Dust must not reach the lenses in a laser cutting head. One joint is still open: between the optics housing's roof and the block screwed down on it, metal to metal.

The housing has a recess in its roof, 69 x 78 with 9 mm corner radii and 2 deep, centred on the beam. A round pilot of the upper block, 32 in diameter, passes through the middle. Also within the recess are the ends of two 6 mm guide rods, level with its floor, 27 to one side and 24 fore and aft, and four M2 screw holes of a small actuator. All of these are leak paths. There is no pressure difference. The head is warm, dry and opened rarely. 200 a year.

Sealing pilot, rods and screws one by one would take seven small seals. A single sheet that fills the recess covers all of them, so the gasket is simply 69 x 78 with 9 mm corners.

I choose closed-cell EPDM foam, 3 thick. The blocks meet metal to metal, which leaves it 2, so it is squeezed by a third whatever the screws are tightened to. Soft foam also follows the rod ends and screw holes, and closed cells do not let dust creep through.

The only opening is a 34 mm hole for the pilot. With 1 all round, the foam is not dragged into the beam's path when the block goes on. It is cut from sheet with a plotter's knife, which needs no die at this number, and the recess holds it without glue. A laser would char the foam and leave soot on the edge of the hole, on the lenses' side of the seal.

The part in OpenSCAD (millimetres):

```openscad
// Roof gasket. Seals the entry block's pilot, the guide rods and the actuator's screws.

$fn = 96;

APERTURE = 32;
GASKET_T = 3;
ROOF_RECESS = [69, 78, 9];  // width, height, corner radius
eps = 0.01;

module centred(w, h, radius) {
    offset(r = radius)
        square([w - 2 * radius, h - 2 * radius], center = true);
}

module gasket() {
    difference() {
        linear_extrude(GASKET_T)
            centred(ROOF_RECESS[0], ROOF_RECESS[1], ROOF_RECESS[2]);
        translate([0, 0, -eps])
            cylinder(r = APERTURE / 2 + 1, h = GASKET_T + 2 * eps);
    }
}

gasket();
```
